The base cover of a delivery robot comes in a front and a rear half, and the pair must slide fore and aft as one bumper. One bracket on each side joins the halves and runs on the chassis.

- Cover: inner wall 240 from the robot's middle at the foot, 20 above the floor, leaning inward by 3°. The halves meet at the axle line. Each takes M4 screws 86 from that line, 55 and 115 above the floor.
- Guides: two per side, 222 from the middle and 86 either side of the axle line. Each has an 8 mm neck between 16 mm discs, with a sliding face 30 above the floor and 2.3 of height.
- Travel: 6 each way, ended by the bracket.
- The wheel's screw, 75 above the floor on the axle line, should be reachable with the cover off.
- 48 a year.

One folded sheet can do both jobs: an upright that the two halves screw to, and a foot that slides. I use 2 mm galvanised steel, which leaves 0.3 mm of play in the guides' 2.3.

The bend is 3° off square, so the upright lies flat on the sloping cover. It is 204 wide and 100 high, enough to take in both rows of screws. Clinch nuts go in 5.4 mm holes, because nobody can hold a nut behind the closed cover.

The foot has two slots, 20 × 8.6. An 8 mm neck can move 6 mm each way in them before it meets the end, and the 16 mm discs overlap each side by 3.7. The foot ends 27 inward of the cover's 240, which leaves 4.7 mm of metal on the slots' inner side.

A 144 × 64 window in the upright opens the way to the wheel's screw.

The part in build123d (millimetres):

```python
"""Cover bracket. It joins the two base covers and slides on two guides; its slots end the bumper's travel.

x runs fore and aft from the axle line, y inward from 240 off the robot's middle, z up from the sliding face, 30 above the floor."""

from math import cos, radians, tan
from build123d import *

def both(x, y):
    return [(x, y), (-x, y)]


BRACKET_T = 2
CLINCH_HOLE = 5.4
BASE_Z = 20
BASE_HALF = 243
BASE_WALL = 3
DRAFT = 3
BRACKET_Y, BRACKET_W, BRACKET_H, BRACKET_FOOT, BRACKET_WINDOW = 86, 204, 100, 27, (144, 64)
BRACKET_SCREW_Z = (55, 115)
GUIDE_X = 222
GUIDE_T = 2
GUIDE_NECK = 8
GUIDE_PLAY = 0.3
BUMPER_TRAVEL = 6
BOTTOM_Z = 23
BOTTOM_T = 5
BOTTOM_TOP = BOTTOM_Z + BOTTOM_T
UNDER = (Align.CENTER, Align.CENTER, Align.MAX)
CUT = Mode.SUBTRACT


def drill(d, depth, places):
    """Holes that go down from each place."""
    with Locations(*places):
        Cylinder(d / 2, depth, align=UNDER, mode=CUT)


def bent(plane, line, t):
    """The section of a sheet that lies to the left of line, with a bend at each corner."""
    points = [Vector(p) for p in line]
    normals = [Vector(a.Y - b.Y, b.X - a.X).normalized() for a, b in zip(points, points[1:])]
    inside = [p + (m + n) * (t / (1 + m.dot(n))) for p, m, n in zip(points, normals[:1] + normals, normals + normals[-1:])]
    with BuildSketch(plane) as section:
        Polygon(*points, *inside[::-1], align=None)
        for outer, inner in zip(points[1:-1], inside[1:-1]):
            fillet(section.vertices().sort_by_distance(outer)[0], 2 * t)
            fillet(section.vertices().sort_by_distance(inner)[0], t)
    return section.sketch


def base_wall(x, z, turn=0):
    """A place on the outside of the base cover's sloping wall."""
    return Rot(0, 0, turn) * Pos(0, -BASE_HALF, BASE_Z) * Rot(90 - DRAFT, 0, 0) * Pos(x, (z - BASE_Z) / cos(radians(DRAFT)))


BRACKET_Z = BOTTOM_TOP + GUIDE_T
BRACKET_SEAT = Pos(0, BASE_WALL - BASE_HALF, BRACKET_Z)

lean = [(z - BASE_Z) * tan(radians(DRAFT)) for z in (BRACKET_Z, BRACKET_Z + BRACKET_H)]
wall = BRACKET_SEAT.inverse() * base_wall(0, sum(BRACKET_SCREW_Z) / 2)
with BuildPart() as bracket:
    extrude(bent(Plane.YZ, [(lean[1], BRACKET_H), (lean[0], 0), (BRACKET_FOOT, 0)], BRACKET_T), amount=BRACKET_W / 2, both=True)
    with BuildSketch():
        with Locations(*both(BRACKET_Y, BASE_HALF - BASE_WALL - GUIDE_X)):
            SlotOverall(GUIDE_NECK + 2 * BUMPER_TRAVEL, GUIDE_NECK + 2 * GUIDE_PLAY)
    extrude(amount=BRACKET_T, mode=CUT)
    with BuildSketch(Plane(wall)):
        RectangleRounded(*BRACKET_WINDOW, 10)
    extrude(amount=-2 * BASE_WALL, mode=CUT)
    drill(CLINCH_HOLE, 2 * BASE_WALL, [BRACKET_SEAT.inverse() * base_wall(x, z) for z in BRACKET_SCREW_Z for x in (-BRACKET_Y, BRACKET_Y)])

result = bracket.part
```
